Five leads cross the elbow of our robot arm through the hollow shaft of its motor. The shaft has a 25 mm bore and spins at up to 4,640 rpm, so the leads need a lining that stands still inside it. The leads measure 8, 6.5, 6.5, 6.5 and 4 mm and twist as the elbow moves.

With the upper arm's end of the lining at z = 0, it runs to z = 262.5. A holder at each end carries it on the shaft's axis: the first grips it, the second turns round it. Both will be bored to your outside diameter, and both flare out to guide the leads. The bundle may pull sideways with 20 N at mid-length, and the lining must not touch the shaft. 50 a year.

Everything has to fit into 25 mm: leads, wall and a safe gap. A tube of 22 mm outside and 20 mm inside leaves 1.5 mm to the spinning shaft all round. The five leads fill about half of its bore, so they can still twist.

With only 1 mm of wall the material must be stiff. In stainless steel, a 20 N pull at mid-length bends the tube by about 0.01 mm. A nylon tube of the same section is about three hundred times softer when warm, and would bend by about 3 mm, into the spinning shaft.

Drawn 304 tube comes in this size, stays smooth for the second holder to turn on, and needs no coating that could wear off. It is sawn to 262.5 mm and deburred. The ends stay plain, because the holders cover them.

The model, in FreeCAD:

```python
"""Elbow tube. Stands still in the J3 motor's shaft, 1.5 clear all round, and keeps the harness off it."""

import FreeCAD as App
import Part
from FreeCAD import Vector

# Medium motor
stack = 52
pilot_h = 4
race_w = 14
brake_l = 32
wall = 8 + race_w - pilot_h  # inner face of the front wall
end = wall + stack + 10  # the housing's rear face
shield = end + race_w  # the shield's rear face
tail_end = shield + brake_l  # the brake's rear face
board = tail_end + 14  # inner face of the cap's end
CAP_END = 6

ELBOW_WELL_FLOOR = 127
ELBOW_TUBE = (22, 20)  # outside, bore
ELBOW_FACES = (10, 50)


def ring(outer, bore, z0, z1):
    """Plain ring about the Z axis."""
    base = Vector(0, 0, z0)
    return Part.makeCylinder(outer / 2, z1 - z0, base).cut(Part.makeCylinder(bore / 2, z1 - z0, base))


ELBOW_TUBE_Z = (ELBOW_FACES[0] - board - CAP_END + 0.5, ELBOW_WELL_FLOOR)

tube = ring(*ELBOW_TUBE, 0, ELBOW_TUBE_Z[1] - ELBOW_TUBE_Z[0])

result = tube
Part.show(result)
```
